Each long side of our overhead inspection robot is closed by a screwed-on plate, and the joint must keep out a hose jet (IP66) from -30 to +60 °C. Please design the seal.

Datum: middle of the plate's bottom edge. The plate reaches 150 mm each way and 143 mm up; its top corners are cut by slopes 16 mm long and 9.2 mm high. A groove 1.2 mm deep follows the ends and top, its outer wall 1.2 mm inside that outline. The plate bears metal to metal outside the groove. The frame's inner edge lies 140 mm out and 134.5 mm up; inside it the groove is open to the bay.

M3 screws pass at ±145 mm, 11, 48, 86 and 110 mm up, and at 0, ±43 and ±86 mm, 138.5 mm up. Along the bottom another seal, on the floor, takes over. We need 200 a year.

The groove sets the squeeze, so the sheet's thickness is the main choice. Silicone 1.5 mm thick in a 1.2 mm groove is squeezed by a fifth, and it stays elastic over the whole temperature range. At 200 a year I laser-cut it from sheet and need no mould.

The shape is an arch, open below, where the floor's seal meets its feet; a dab of sealant closes those two butt joints. The outer edge stays 0.2 mm off the groove's wall, so it drops in easily. The inner edge follows the frame's at 140 and 134.5 mm, and the squeezed rubber can bulge into the bay.

That leaves legs 8.6 mm wide and a top band of 7.1 mm. Thirteen holes of 3.4 mm pass the screws. At the legs 1.9 mm of rubber remains outside each hole and 3.3 mm inside, so the seal runs unbroken past the screws.

The part in FreeCAD (millimetres):

```python
"""Side gasket, drawn flat: x along the plate, y up it, z through the sheet.

The plate's bottom edge lies at y = 14, so each height here is 14 more than from the brief's datum.
"""

import math
import FreeCAD as App
import Part
from FreeCAD import Vector

CLEARANCE = {2.5: 2.9, 3: 3.4, 4: 4.5, 5: 5.5, 6: 6.6}
BODY_GASKET = 1.5
LAND = 1.2
GROOVE_ROOM = 0.2
LENGTH, HEIGHT = 300, 157
WALL_FOOT = 14
END_T = 10
HALF_L = LENGTH / 2
IN_L = HALF_L - END_T
ROOF_BEVEL = 16
BEVEL_ANGLE = 30
ROOF_BEVEL_DROP = ROOF_BEVEL * math.tan(math.radians(BEVEL_ANGLE))
SCREW_PITCH = 43
END_SCREW_X = 145
SIDE_SCREW_Z, ROOF_SCREW_Z = (25, 62, 100, 124), 152.5
COVER_SLAB = 148.5
BOTH = (-1, 1)

edge_screws = [(s * END_SCREW_X, z) for s in BOTH for z in SIDE_SCREW_Z]
roof_screws = [(k * SCREW_PITCH, ROOF_SCREW_Z) for k in range(-2, 3)]


def round_upper_corners(sheet, foot, r):
    """Round the corners of a sheet that lie above its foot."""
    corners = [e for e in sheet.Edges
               if abs(e.CenterOfMass.z - BODY_GASKET / 2) < 0.01 and e.CenterOfMass.y > foot + 1]
    return sheet.makeFillet(r, corners)


def roof_outline(foot, inset=0):
    """The body from the side, from foot up to its sloped roof, moved in by inset."""
    down, inward = [inset * math.tan(math.radians(bend / 2)) for bend in (90 - BEVEL_ANGLE, BEVEL_ANGLE)]
    half = [(HALF_L - inset, foot), (HALF_L - inset, HEIGHT - ROOF_BEVEL_DROP - down), (HALF_L - ROOF_BEVEL - inward, HEIGHT - inset)]
    points = [Vector(x, z, 0) for x, z in [*half, *[(-x, z) for x, z in reversed(half)]]]
    return Part.Face(Part.makePolygon(points + points[:1]))


def make_side_gasket():
    sheet = roof_outline(WALL_FOOT, LAND + GROOVE_ROOM).extrude(Vector(0, 0, BODY_GASKET))
    sheet = round_upper_corners(sheet, WALL_FOOT, 3)
    opening = Part.makeBox(2 * IN_L, COVER_SLAB, BODY_GASKET, Vector(-IN_L, 0, 0))
    opening = round_upper_corners(opening, 0, 2)
    holes = [Part.makeCylinder(CLEARANCE[3] / 2, BODY_GASKET + 2, Vector(x, z, -1))
             for x, z in edge_screws + roof_screws]
    return sheet.cut(opening).cut(holes).removeSplitter()


result = make_side_gasket()
Part.show(result)
```
